Cooling air leaves a drone through a chimney on its deck, and this hood must let the air out, keep rain and spray from the chimney's mouth, and come off from outside so that the loose filter there can be changed. From the middle of the chimney's base, which is 25.4 x 36.4 mm and 2 mm high, the chimney stands 9 mm ahead, with a 20 x 15.5 mm opening, a wall 1.2 mm thick and a rim 12 mm above the deck, flush with the filter. An M3 thread faces right at 13.5 mm behind the middle and 5.5 mm up, in a boss 8 mm across whose face stands 12.85 mm right of the middle; 120 hoods a year.

Air must get out where water can't get in, so the hood's slots open only below the chimney's rim. They go right through from 2 to 11 mm above the deck, and the rim stands at 12 mm. Spray that enters meets the chimney's wall and runs out again.

Nine slots in each end and thirteen in each side, 1.2 mm wide, give about 450 mm². Higher up the slots carry on as grooves 1 mm deep.

The air reaches the slots by a narrower way. Over the rim toward the rear it has 26 x 6 mm, and down the gaps beside and ahead of the chimney, 1.8 and 0.55 mm wide, some 85 mm²: about 240 mm² in all, a fifth less than the chimney's 300 mm². So the hood as drawn throttles the chimney. Before it is made the box must grow from 20 to 23 mm high, and its two inner ribs by the same 3 mm; that opens the way to about 320 mm².

The box is 30 x 41 x 20 mm with 2 mm walls, and drops over the base with 0.3 mm of play all round, and past the thread's boss with 0.15 mm. One screw through a solid patch in the right side holds it. Two ribs under the roof reach down to the rim and keep the filter from lifting.

So many fine slots would need slides in a mould; sintered PA12 gives them without a tool.

The part in CadQuery (millimetres):

```python
"""Vent. The middle of the chimney's base is at x = 0, y = -141, and z = 0 is the deck's top; ahead is -y, and right is -x."""

import cadquery as cq

WALL = 2
VENT_AT, VENT_SIZE, VENT_PITCH = (0, -141), (30, 41, 20), 2.6
VENT_HOLE = (0, -150)
VENT_RIB, VENT_SLOT_TOP, CHIMNEY_H = 1.2, 11, 12  # the slots go right through only below the chimney's rim
VENT_LATCH = (-127.5, 5.5)  # y and z of the screw, on the right side, that holds the vent on its chimney
CLEAR = {2: 2.4, 2.5: 2.9, 3: 3.4, 4: 4.5, 6: 6.5}


def make_vent():
    """The ribbed air outlet on the deck, a hood that lifts off the chimney. Spray that enters its slots meets the chimney's wall and runs out again."""
    width, length, height = VENT_SIZE
    x, y = VENT_AT
    base = cq.Workplane("XY", origin=(x, y, 0))
    latch = cq.Workplane("YZ", origin=(x - width / 2, 0, 0)).pushPoints([VENT_LATCH])

    slots_along = (
        base.workplane(offset=WALL)
        .rarray(VENT_PITCH, 1, 9, 1)
        .rect(VENT_RIB, length)
        .extrude(height - 2 * WALL)
    )
    slots_across = (
        base.workplane(offset=WALL)
        .rarray(1, VENT_PITCH, 1, 13)
        .rect(width, VENT_RIB)
        .extrude(height - 2 * WALL)
    )
    liner = (
        base.workplane(offset=VENT_SLOT_TOP)
        .rect(width - WALL, length - WALL)
        .extrude(height - WALL - VENT_SLOT_TOP)
    )
    inside = base.rect(width - 2 * WALL, length - 2 * WALL).extrude(height - WALL)
    grooves = (
        base.workplane(offset=height)
        .rarray(VENT_PITCH, 1, 9, 1)
        .rect(VENT_RIB, length - 7)
        .extrude(-1)
    )
    # two ribs keep the filter down
    ribs = (
        cq.Workplane("XY", origin=(*VENT_HOLE, CHIMNEY_H))
        .rarray(10, 1, 2, 1)
        .rect(VENT_RIB, 10)
        .extrude(height - WALL - CHIMNEY_H)
    )

    return (
        base.rect(width, length)
        .extrude(height)
        .edges("|Z")
        .fillet(1.5)
        .cut(slots_along)
        .cut(slots_across)
        .union(liner)
        .union(latch.circle(8 / 2).extrude(WALL))
        .cut(inside)
        .cut(grooves)
        .union(ribs)
        .cut(latch.circle(CLEAR[3] / 2).extrude(WALL))
    )


result = make_vent()
```
